Each leg of a toy swimmer is a stiff connecting rod with two of these curved pieces, which should look like quarters of a wheel's rim.

- The pins at a piece's two ends are 58 mm apart, and are hexagons 3 mm across flats.
- At the knee two of the pieces join, the second turned over, with their chords at 30°. Together they may be 5 mm thick.
- At the hip the first piece lies flat against a link, whose hexagon has a corner at -38° to the chord. In the other leg the link is turned over, and its corner stands at -8°, seen from the same side of the toy.
- At the ankle the second lies beside a shin, with 5.3 mm between the planes of the shin's outer face and the link's inner face.
- One piece must serve every place in both legs.
- The leg carries 0.9 N of push and pull, on a line 22 mm from the knee: 20 N mm there.
- The range's 3 mm pins should fit along it.
- Fresh water; 800,000 a year.

A quarter of a rim with its ends 58 mm apart has a radius of 58/√2 = 41 mm. I give it a section of 10 x 5 mm and mould it in ABS. Pockets from both faces leave a 1.4 mm web, so that it cools evenly.

Both ends are cut to half thickness on the same face. Turned over, one piece then laps the next, and the knee is 5 mm thick. The hexagon socket at the first hole has its corner at -38°, to suit the link. The one at the second stands at 30 + 38 = 68°, which lines up with the first hole of a turned piece at the knee's bend. In the other leg each piece is turned over end for end. Its second hole then comes to the hip with a corner at 180 - 68 = 112°, which on a hexagon is also -8°, as on the turned link. One mould therefore makes all four.

At a lap, 20 N mm on a section 10 mm deep and 2.5 mm thick gives about 0.5 MPa. Three 3 mm holes along the middle take the kit's pins. The inner edge has seven round notches.

The model, in build123d:

```python
"""Arc. A quarter of a wheel's rim, from its hole at the origin to that at x = CHORD; the laps lie on +z."""

import math
from build123d import *

DRAFT = 1
LEAD_IN = 0.3
HOLE = 3
WALL = 1.4
LINK_ANGLE = -88
ARC_R = 41
ARC_W = 10
ARC_T = 5
ARC_LAP = 6.8
ARC_HOLES, ARC_NOTCHES = (67.5, 90, 112.5), range(60, 121, 10)
ARC_POCKETS = [(59, 1.5), (74.5, 8.5), (97, 8.5), (119.5, 1.5)]  # start and sweep
THIGH_ANGLE, KNEE_BEND, LINK_KEY = -5, 30, 45


def polar(length, angle, origin=(0, 0)):
    return origin[0] + length * math.cos(math.radians(angle)), origin[1] + length * math.sin(math.radians(angle))


CHORD = ARC_R * math.sqrt(2)
FIRST_KEY = LINK_ANGLE + LINK_KEY - THIGH_ANGLE
SECOND_KEY = KNEE_BEND - FIRST_KEY


def extrude_drafted(amount, sketch=None, angle=DRAFT, both=False, mode=Mode.ADD):
    """Extrudes a level sketch along z with draft on its walls; both: to either side of the parting line."""
    for prism in extrude(sketch, amount=amount, dir=(0, 0, 1), mode=Mode.PRIVATE).solids():
        ends = prism.faces().filter_by(Plane.XY).sort_by(Axis.Z, reverse=amount < 0)
        root = Plane(ends[0].center(), z_dir=(0, 0, amount))
        half = prism.draft([face for face in prism.faces() if face not in ends], root, angle)
        add([half, half.mirror(root)] if both else half, mode=mode)


def bore(d, low, high, lead=(LEAD_IN, LEAD_IN)):
    """A cored hole along z, with a lead-in at its lower and upper mouth."""
    r = d / 2
    lower = [(r + lead[0], low), (r, low + lead[0])] if lead[0] else [(r, low)]
    upper = [(r, high - lead[1]), (r + lead[1], high)] if lead[1] else [(r, high)]
    with BuildPart() as hole:
        with BuildSketch(Plane.XZ):
            Polygon((0, low), *lower, *upper, (0, high), align=None)
        revolve()
    return hole.part


def hex_socket(flats, low, high, rotation=0):
    """A hexagon hole along z, with a lead-in at its upper mouth."""
    with BuildPart() as hole:
        for z, size in ((low, flats), (high - LEAD_IN, flats), (high, flats + 2 * LEAD_IN)):
            with BuildSketch(Plane.XY.offset(z)):
                RegularPolygon(size / 2, 6, major_radius=False, rotation=rotation)
        loft(ruled=True)
    return hole.part


hub = (CHORD / 2, -CHORD / 2)
ends = [Location((0, 0), 225), Location((CHORD, 0), -45)]
with BuildPart() as arc:
    with BuildSketch():
        with BuildLine():
            for r in (ARC_R - ARC_W / 2, ARC_R + ARC_W / 2):
                CenterArc(hub, r, 45, 90)
            for end in ends:
                Polyline(*[(end * Pos(x, y)).position for x, y in ((0, -ARC_W / 2), (3, -4.2), (5.6, 0), (3, 4.2), (0, ARC_W / 2))])
        make_face()
        with Locations(*[polar(ARC_R - ARC_W / 2 - 0.5, a, hub) for a in ARC_NOTCHES]):
            Circle(1.5, mode=Mode.SUBTRACT)
    extrude_drafted(ARC_T / 2, both=True)
    with BuildSketch():
        with Locations(*ends):
            Rectangle(2 * ARC_LAP, 2 * ARC_W)
    extrude(amount=-ARC_T, mode=Mode.SUBTRACT)
    for way in (-1, 1):
        with BuildSketch(Plane.XY.offset(way * ARC_T / 2)):
            for start, sweep in ARC_POCKETS:
                SlotArc(CenterArc(hub, ARC_R + 0.6, start, sweep, mode=Mode.PRIVATE), 4.4)
        extrude_drafted(way * (WALL - ARC_T) / 2, mode=Mode.SUBTRACT)
    with Locations(*[polar(ARC_R, a, hub) for a in ARC_HOLES]):
        add(bore(HOLE, -ARC_T / 2, ARC_T / 2), mode=Mode.SUBTRACT)
    with Locations(Location((0, 0), FIRST_KEY), Location((CHORD, 0), SECOND_KEY)):
        add(hex_socket(HOLE, 0, ARC_T / 2), mode=Mode.SUBTRACT)

result = arc.part
```
